A 68 kg battery block in a vehicle's side bay must be held down, yet come out sideways in minutes.

Datum: middle of the block's lid; x points out of the bay.
- Hold-down force: 1 kN at x 0, through a rubber pad 50 x 40 x 10 mm that is squeezed by 1 mm.
- Inboard, a fixed ledge covers x -260 to -230. Its underside is 21 mm above the lid.
- Outboard, an upright M8 rod stands at x 267, with a nut and washer on top. It arrives from the side, already standing in its foot, after the part is in place.
- Live poles, 18 mm across, stand at x 219, 90 mm either side of the middle line. An insulating sleeve covers the part there.
- Cables pass 34 mm above the lid.
- 24 a year; acid mist is possible.

With a ledge at one end and a rod at the other, the part is a lever: hook it under, then draw it down with one nut.

It is a flat bar, 537 x 40 x 12 mm. Under a level strap the squeezed pad takes 9 of the 21 mm below the ledge, and the bar fills the other 12. At the pad it bends with 1,000 x 230 x 267 / 497 = 124 N m; over 960 mm³ that is 129 MPa. S355 leaves a wide margin.

The inner end reaches 28 mm under the ledge. The outer end has a 9 mm slot, open to the outside, because the rod comes in sideways; a closed hole would have to be lowered over it. At 40 wide, the bar passes each pole with 61 mm to spare.

Laser cutting gives outline and slot in one go. Zinc plating protects it from damp, but not from acid mist, which dissolves zinc: a coat of epoxy paint must go over the plating before the sleeve is shrunk on. The corners are rounded for the sleeve.

The model, in build123d:

```python
"""Battery strap. z = 0 is its underside, 9 above the block's lid; BATTERY_X and TIE_ROD_X are measured from the vehicle's middle."""

import math
from build123d import *

CLEAR = {3: 3.4, 4: 4.5, 5: 5.5, 6: 6.6, 8: 9, 10: 11, 12: 13.5, 16: 17.5}  # ISO 273 medium
BATTERY_X = 640
STRAP = (40, 12)
STRAP_SPAN = (-258, 279)
TIE_ROD = (8, 280)
TIE_ROD_X = 907
HERE = Location()


def prism(face, z0, z1, on=HERE, mode=Mode.ADD, taper=0):
    extrude(on * Pos(0, 0, z0) * face, amount=abs(z1 - z0), dir=(on.z_axis.direction * math.copysign(1, z1 - z0)), taper=taper, mode=mode)


def pad(length, width, r=0, at=(0, 0)):
    """A rectangle with corner radius r, as a face."""
    with BuildSketch() as sketch:
        with Locations(at):
            RectangleRounded(length, width, r) if r else Rectangle(length, width)
    return sketch.face()


def block(x0, x1, y0, y1, z0, z1, r=0, on=HERE, mode=Mode.ADD):
    prism(pad(abs(x1 - x0), abs(y1 - y0), r, ((x0 + x1) / 2, (y0 + y1) / 2)), z0, z1, on, mode)


(width, t), fork, slot = STRAP, TIE_ROD_X - BATTERY_X, CLEAR[TIE_ROD[0]]
with BuildPart() as part:
    block(*STRAP_SPAN, -width / 2, width / 2, 0, t, 4)
    block(fork - slot / 2 - 1, STRAP_SPAN[1] + slot, -slot / 2, slot / 2, 0, t, 4, mode=Mode.SUBTRACT)

result = part.part
```
